- Roll control surface at the rear of an aircraft's right wing.
- Datum: inboard end of its trailing edge; distances run outboard along that edge.
- Room along the edge: 1,594 mm between fixed wing parts, whose ends lie along the flight direction, 6.3° off square.
- The wing tapers here: measured from the trailing edge forward, the upper face rises 0.176 and the lower falls 0.048 per mm.
- Hinge axis: 100 mm ahead of the trailing edge, 11.2 mm above the underside. Three hinges at 144, 804 and 1,464 mm have 5 mm knurled legs to glue in, reaching 25 mm behind the axis.
- The fixed skin ends 2 mm ahead of the hinge axis.
- A control horn sits below at 860 mm, on two 2.9 mm screws 24 mm apart and 25 mm behind the hinge axis.
- Swings 20° up and 15° down; 4 N m from the servo, 6 N m at peak.
- Four a year, painted, outdoors.

At 1.59 m long and about 23 mm thick at most, the aileron must resist twist from a single horn near its middle and hold three glued hinges. Solid cedar does both at about 0.7 kg, and a router cuts the section as a handful of flats. No skin, ribs or mould are needed.

The trailing edge is left 2.4 mm thick so that it survives handling. At the front, the last 3.5 mm is bevelled down to an 8 mm nose. With that bevel the upper shoulder stays about 4 mm behind the fixed skin at 20° up.

The ends are mitred by 6.3° so that the gaps run with the airflow. Hinge holes are 5.1 mm wide and reach 27 mm behind the axis, which gives the knurled legs a long glue bond in soft wood. The horn's two pilot holes are 2.2 mm and 14 mm deep, entering from below.

The part in OpenSCAD (millimetres):

```openscad
/*
Starboard aileron.

The origin is on the line of the trailing edge, 5 mm inboard of the aileron's own end; outboard is -x, y runs aft and z up.
*/

$fn = 96;
eps = 0.01;

PLY = 6;
PILOT = 2.2;
SPAN = 6916;
ROOT = 430;
ROOT_CHORD = 550;
TIP_CHORD = 300;
TIP_CAP = 20;
SPAR_SHARE = 0.3;
BREAK = 1420;
PANEL_LENGTH = SPAN / 2 - ROOT - TIP_CAP;
SWEEP = atan((1 - SPAR_SHARE) * (ROOT_CHORD - TIP_CHORD) / (PANEL_LENGTH - BREAK));
WING_UPPER = 0.175;  // slopes of the flats
WING_LOWER = 0.048;
EDGE = 1.2;  // half the trailing edge
RIBS = [3, 226.5, 450, 930, BREAK, 1650, 2080, 2540, PANEL_LENGTH - PLY / 2];
SURFACE_CHORD = 100;
REAR_SPAR_FRONT = 114;
REAR_SPAR = 8;
END_GAP = 2.5;
AILERON_MIDDLE = (RIBS[8] - RIBS[4]) / 2 / cos(SWEEP) + (REAR_SPAR_FRONT - REAR_SPAR / 2) * tan(SWEEP);
AILERON_UPPER = WING_UPPER / cos(SWEEP);
AILERON_LOWER = WING_LOWER / cos(SWEEP);
AILERON_BAY = 860;
AILERON_HINGES = [for (k = [-1, 0, 1]) AILERON_MIDDLE + k * 660];  // spanwise places
HINGE_HEIGHT = 11.2;
HINGE_LEG = 5;
HINGE_REACH = 26;
ARM_THICK = 4;
BALL_WIDTH = 7;
LINK_X = (ARM_THICK + BALL_WIDTH) / 2;  // the pushrod runs beside the servo's arm, and between the cheeks of the horn
HORN_SCREWS = [[12, 25], [-12, 25]];

// Height of an aerofoil's flat part.
function flat(slope, from_edge) = EDGE + slope * from_edge;

UNDERSIDE_TILT = atan(AILERON_LOWER);
HINGE_Y = -SURFACE_CHORD - HINGE_HEIGHT * sin(UNDERSIDE_TILT);
HINGE_Z = -flat(AILERON_LOWER, SURFACE_CHORD) + HINGE_HEIGHT * cos(UNDERSIDE_TILT);

AILERON_ENDS = [for (x = [BREAK + 2 * END_GAP, PANEL_LENGTH - END_GAP]) (x - BREAK) / cos(SWEEP)];

// The place on the flat underside below the hinge line, at the servo's arm.
module on_underside() {
    translate([AILERON_BAY, -SURFACE_CHORD, -flat(AILERON_LOWER, SURFACE_CHORD)])
        rotate([UNDERSIDE_TILT, 0, 0])
            children();
}

module hinge_bores() {
    for (x = AILERON_HINGES)
        translate([x, HINGE_Y, HINGE_Z])
            rotate([-90, 0, 0])
                cylinder(d = HINGE_LEG + 0.1, h = HINGE_REACH + 1);
}

module horn_bores() {
    on_underside()
        for (at = HORN_SCREWS)
            translate([LINK_X + at[0], at[1], -eps])
                cylinder(d = PILOT, h = 14 + eps);
}

module surface_section() {
    nose = SURFACE_CHORD - 3.5;
    shoulder = SURFACE_CHORD - 7;
    polygon([
        [-nose, HINGE_Z - 4],
        [-shoulder, -flat(AILERON_LOWER, shoulder)],
        [0, -EDGE],
        [0, EDGE],
        [-shoulder, flat(AILERON_UPPER, shoulder)],
        [-nose, HINGE_Z + 4]
    ]);
}

// Outline from above, with both ends mitred.
module surface_plan(ends, mitre) {
    front = -SURFACE_CHORD;
    back = 1;
    polygon([
        [ends[0] - front * tan(mitre), front],
        [ends[1] - front * tan(mitre), front],
        [ends[1] - back * tan(mitre), back],
        [ends[0] - back * tan(mitre), back]
    ]);
}

module control_surface(ends, mitre) {
    difference() {
        intersection() {
            rotate([90, 0, 90])
                linear_extrude(height = ends[1] + 50)
                    surface_section();
            linear_extrude(height = SURFACE_CHORD, center = true)
                surface_plan(ends, mitre);
        }
        hinge_bores();
        horn_bores();
    }
}

module port_aileron() {
    control_surface(AILERON_ENDS, SWEEP);
}

mirror([1, 0, 0])
    port_aileron();
```
